A robot's welded stand has four legs of 80 mm square tube with 8 mm corner radii. On each side, two of them lean away from each other by 10° toward the floor, and this rail ties them together. Its middle lies 230 mm above the floor, where the legs' facing sides are 595 mm apart. In the worst case a leg carries 25 kN, which tries to spread the pair, and the robot's swinging also rocks the frame. The stand is painted and stands in a dusty hall; 240 rails are needed a year.

The spreading force is 25 kN x tan 10° = 4.4 kN. That is only 3.3 MPa in a 120 x 60 x 4 mm box tube, so stiffness decides the section. Standing 120 mm high, the tube is over five times as stiff against rocking as a 60 mm square one of the same wall. Its 60 mm width fits on the 64 mm flat between the leg's corner radii, so the welds have a flat face to run on.

S235 tube welds well and needs only a saw. Both ends are cut at 10°, leaning opposite ways, so that the rail is longer along its lower edge and meets both legs without a gap. No holes or further machining are needed.

The model, in CadQuery:

```python
"""Low side rail, along x; the origin is its middle, 230 mm above the floor, and y points up."""

from math import cos, radians, tan
import cadquery as cq

STAND_H = 610
TOP_PLATE = (740, 640, 25)
LAND_DEPTH = 2
LEG, LEG_WALL, SPLAY = 80, 4, 10
LEG_Y = 275         # middles of the legs under the top plate
RAIL_W, LOW_RAIL_H, LOW_RAIL_Z = 60, 120, 230
FOOT_T = 15

LEG_H = STAND_H + LAND_DEPTH - TOP_PLATE[2] - FOOT_T
LEG_HALF = LEG / 2 / cos(radians(SPLAY))


def leg_y(z):
    """The middle of a leg at the height z."""
    return LEG_Y + (FOOT_T + LEG_H - z) * tan(radians(SPLAY))


def box_tube(length, u, v, wall):
    outer = cq.Workplane("YZ").rect(u, v).extrude(length, both=True).edges("|X").fillet(2 * wall)
    inner = (
        cq.Workplane("YZ")
        .rect(u - 2 * wall, v - 2 * wall)
        .extrude(length, both=True)
        .edges("|X")
        .fillet(wall)
    )
    return outer.cut(inner)


def mitred_tube(length, wide, high, start, end):
    """Box tube along x about its middle; each end leans by its mitre, in the x-y plane."""
    y = wide / 2 + 1
    start_x, end_x = y * tan(radians(start)), y * tan(radians(end))
    side = (
        cq.Workplane("XY")
        .polyline([
            (-length / 2 - start_x, -y),
            (length / 2 - end_x, -y),
            (length / 2 + end_x, y),
            (-length / 2 + start_x, y),
        ])
        .close()
        .extrude(high, both=True)
    )
    return box_tube(length, wide, high, LEG_WALL).intersect(side)


result = mitred_tube(2 * (leg_y(LOW_RAIL_Z) - LEG_HALF), LOW_RAIL_H, RAIL_W, SPLAY, -SPLAY)
```
